Under each motor of a spraying aircraft, a rod carries a nozzle and hides its 6 mm feed hose. With z = 0 at the rod's lower end, a rubber mount with a 15.8 mm bore grips it from z = 112 to its top at z = 143, where a key on the −x side, 7.8 mm wide and 6 mm deep, stops it turning; the nozzle's socket takes the lowest 16 mm on a diameter of 16.2 mm, with an M3 screw at z = 10 that stands 45 degrees to one side of the y axis on two arms and to the other side on the other two. The hose slants in from −x below the mount and runs down to the nozzle, where it ends in a 6.8 mm ferrule, crops may push with 50 N at the spray tip, 64 mm below the rod, and 4,000 are needed a year.

Mount and socket both suit a 16 mm tube, so I saw it from stock, 143 mm long. A 3 mm wall leaves a 10 mm bore, wide enough for the hose and its ferrule, and thick enough to tap M3 directly.

The hose enters through a slot 8 mm wide, from z = 80 to 109, just below the mount. Its length lets the hose slant in without a kink. The slot is also the weak place: 50 N at the tip, about 170 mm below its top, bends it with 8.4 N m, or 48 MPa on what is left of the section. That is well within 6061-T6.

The notch for the key is milled from the same side, so both cuts need one set-up. I tap two screw holes at z = 10, one at 45 degrees to each side of the y axis. One rod then serves all four arms, and the spare hole stays empty. Black anodising protects it from the chemicals.

The part in OpenSCAD (millimetres):

```openscad
// Drop rod.

$fn = 96;

ROD_D = 16;
ROD_WALL = 3;
ROD_Z = [-188, -45];
ROD_SLOT = [-108, -79];
SLOT_W = 8;
VALVE_Z = -199;
NOZZLE_SCREW_Z = 21;
NOZZLE_TURNS = [-45, 45];  // each nozzle is turned from its arm so that its fan lies across the flight
ROD_KEY = 6;
SCREW_D = 3;
eps = 0.01;

rod_length = ROD_Z[1] - ROD_Z[0];

module tube(d, wall, length) {
    linear_extrude(length)
        difference() {
            circle(d = d);
            circle(d = d / 2 * 2 - 2 * wall);
        }
}

// An upright slot through the wall on the -x side, centred on height z.
module slot(z, centres, width) {
    translate([-ROD_D, 0, z])
        rotate([90, 0, 90])
            linear_extrude(ROD_D)
                hull()
                    for (side = [-1, 1])
                        translate([0, side * centres / 2])
                            circle(d = width);
}

module screw_hole(angle, z, d, depth) {
    translate([0, 0, z])
        rotate([0, 0, angle])
            translate([ROD_D / 2 - depth, 0, 0])
                rotate([0, 90, 0])
                    cylinder(d = d, h = depth + eps);
}

difference() {
    tube(ROD_D, ROD_WALL, rod_length);

    for (a = NOZZLE_TURNS)
        screw_hole(90 + a, VALVE_Z + NOZZLE_SCREW_Z - ROD_Z[0], SCREW_D, ROD_WALL + 1.5);

    // the feed hose enters here
    slot((ROD_SLOT[0] + ROD_SLOT[1]) / 2 - ROD_Z[0], ROD_SLOT[1] - ROD_SLOT[0] - SLOT_W, SLOT_W);

    // notch for the mount's key
    slot(rod_length, 2 * ROD_KEY, SLOT_W);
}
```
